- Joins two servos in a robot arm: it holds the elbow servo, tail down, on the back of the roll servo.
- Datum: the elbow servo's axis is z; y points from its tail to its output; mm.
- Elbow servo: 40.2 wide, tail end at y −52. Ear faces at z ±19, each with M2.5 threads at x ±17.3, y −36 and x ±11, y −48.5. A cover 28.4 wide stands 4 proud of both faces, from y −45.4 upward.
- Roll servo: four M2.5 threads at x ±17.3, z ±11, reached over spacers 5 high and 5 across.
- The moving fork passes at z ±26.7.
- Load: 8.4 N m about z at stall.
- Dry laboratory air.
- Four a year.

A U of sheet reaches both ear faces and the seat below in one piece, so it is laser-cut from 2 mm 5052 and bent twice. A milled block would do the same with more metal and more machine time.

The web's inner face lies 3 mm below the servo's tail. The legs stand 38.2 mm apart, 0.2 mm over the ears, with a lead-in at their tips. A notch 29.2 mm wide in each leg clears the cover and leaves a prong on either side for the upper screws. The leg's outer face is at 21.1 mm and a 2.5 mm screw head ends at 23.6, so the fork passes with 3 mm to spare.

At stall, 8.4 N m across the 34.6 mm pattern loads each of the two screws on one side with 8.4 / (2 × 0.0346) = 121 N. The screw holes are 2.7 mm, close on M2.5, and are drilled after bending so that they match both servos.

CAD program (CadQuery, mm):

```python
"""Elbow holder."""

import cadquery as cq

BIG_TAIL, BIG_T = 52, 46
CORE_W = 28.6
LEDGE = 4
EAR_X = 17.3
EAR_ROWS = (8, -14, -36)
TAIL_EAR_X, TAIL_EAR_IN, TAIL_LEDGE = 11, 3.5, 6.5
BIG_LEDGE = BIG_T / 2 - LEDGE
EAR_HOLE = 2.7
EDGE = 0.3
SHEET, BEND_R = 2, 2
EAR_PLAY = 0.2
EAR_HALF = BIG_LEDGE + EAR_PLAY / 2
COVER_CLEAR = CORE_W / 2 + 0.3
HOLDER_W, HOLDER_TOP, HOLDER_WINDOW = 43, -31, 20
ELBOW_SHIFT = (EAR_ROWS[0] + EAR_ROWS[1]) / 2
HOLDER_WEB = -BIG_TAIL - 3 - SHEET
HOLDER_EARS = [(k * x, y) for x, y in ((EAR_X, EAR_ROWS[2]), (TAIL_EAR_X, TAIL_EAR_IN - BIG_TAIL)) for k in (-1, 1)]
HOLDER_FEET = [(x, y - ELBOW_SHIFT) for x in (-EAR_X, EAR_X) for y in EAR_ROWS[:2]]


def trough(width, height, bottom, top, bend_r):
    """A block from bottom to top along y, its two lower edges along x rounded."""
    return (
        cq.Workplane("XY", origin=(0, bottom, 0))
        .box(width, top - bottom, height, centered=(True, False, True))
        .edges("|X and <Y")
        .fillet(bend_r)
    )


def bevel_legs(half, web, tip):
    """A lead-in inside the tips of a U's legs."""
    back = tip - 2 * EDGE if web < tip else tip + 2 * EDGE
    return (
        cq.Workplane("ZY")
        .polyline([(-half - EDGE, tip), (half + EDGE, tip), (half, back), (-half, back)])
        .close()
        .extrude(HOLDER_W, both=True)
    )


notch = TAIL_LEDGE - BIG_TAIL - 0.3

holder = (
    trough(HOLDER_W, 2 * (EAR_HALF + SHEET), HOLDER_WEB, HOLDER_TOP, BEND_R + SHEET)
    .cut(trough(2 * HOLDER_W, 2 * EAR_HALF, HOLDER_WEB + SHEET, 0, BEND_R))
    .edges("|Z and >Y")
    .fillet(3)
    .cut(bevel_legs(EAR_HALF, HOLDER_WEB, HOLDER_TOP))
)

cover = (
    cq.Workplane("XY", origin=(0, notch, 0))
    .box(2 * COVER_CLEAR, -notch, 2 * BIG_T, centered=(True, False, True))
    .edges("|Z and <Y")
    .fillet(3)
)
ear_holes = cq.Workplane("XY").pushPoints(HOLDER_EARS).circle(EAR_HOLE / 2).extrude(BIG_T, both=True)
web_plane = cq.Workplane("XZ", origin=(0, HOLDER_WEB, 0))
foot_holes = web_plane.pushPoints(HOLDER_FEET).circle(EAR_HOLE / 2).extrude(-SHEET)
window = cq.Workplane("XZ", origin=(0, HOLDER_WEB, 0)).circle(HOLDER_WINDOW / 2).extrude(-SHEET)

result = holder.cut(cover).cut(ear_holes).cut(foot_holes).cut(window)
```
